If control fails, the loaded carriage of a linear axis runs into its end at 0.8 m/s, and a buffer at each end must absorb 23 J before metal meets metal after 10 mm. The buffer surrounds a turning 16 mm screw and is held, without screws, in a 27.6 mm bore about 3.5 mm deep that widens to 28.2 mm over its last 1.5 mm; its nose must stand 16.5 mm out from the spigot's shoulder, and the room around it is 43 mm wide at one end and 49 x 33 mm at the other. Service is at 5 to 40 °C, and 1,200 are needed a year.

Absorbing 23 J in well under 10 mm takes a solid, stiff elastomer, so I choose polyurethane (TPU) of 95 Shore A, turned and parted off extruded tube.

- **Ring:** 32 mm outside and 18 mm inside, 1 mm clear of the screw all round. The 7 mm wall is thick for its 16.5 mm height, so it squashes where a thin tube would fold.
- **Expected stop:** about 5 mm at 11 kN, which is 11,000 / 550 mm² = 20 MPa in the ring and up to 30 MPa at the narrower nose. In the 33 mm high room it can bulge only sideways. This is an estimate from typical material data and has to be tested.
- **Nose:** chamfered 2 mm to 28 mm, so the load builds up gradually and the edge has room to bulge.
- **Spigot:** 28 mm by 3.5 mm. It is squeezed 0.4 mm by the bore and swells into the undercut, which holds it.

The total length is 20 mm.

CAD program (OpenSCAD, mm):

```openscad
// Buffer. z runs from the nose at 0 to the spigot, whose shoulder lies at 16.5.

$fn = 96;

buffer_d = 32;
buffer_bore = 18;
buffer_l = 20;
buffer_end_d = 28;
buffer_grip = 3.5;
buffer_chamfer = (buffer_d - buffer_end_d) / 2;

module buffer() {
    shoulder = buffer_l - buffer_grip;

    rotate_extrude()
        polygon([
            [buffer_bore / 2, 0],
            [buffer_d / 2 - buffer_chamfer, 0],
            [buffer_d / 2, buffer_chamfer],
            [buffer_d / 2, shoulder],
            [buffer_end_d / 2, shoulder],
            [buffer_end_d / 2, buffer_l],
            [buffer_bore / 2, buffer_l]
        ]);
}

buffer();
```
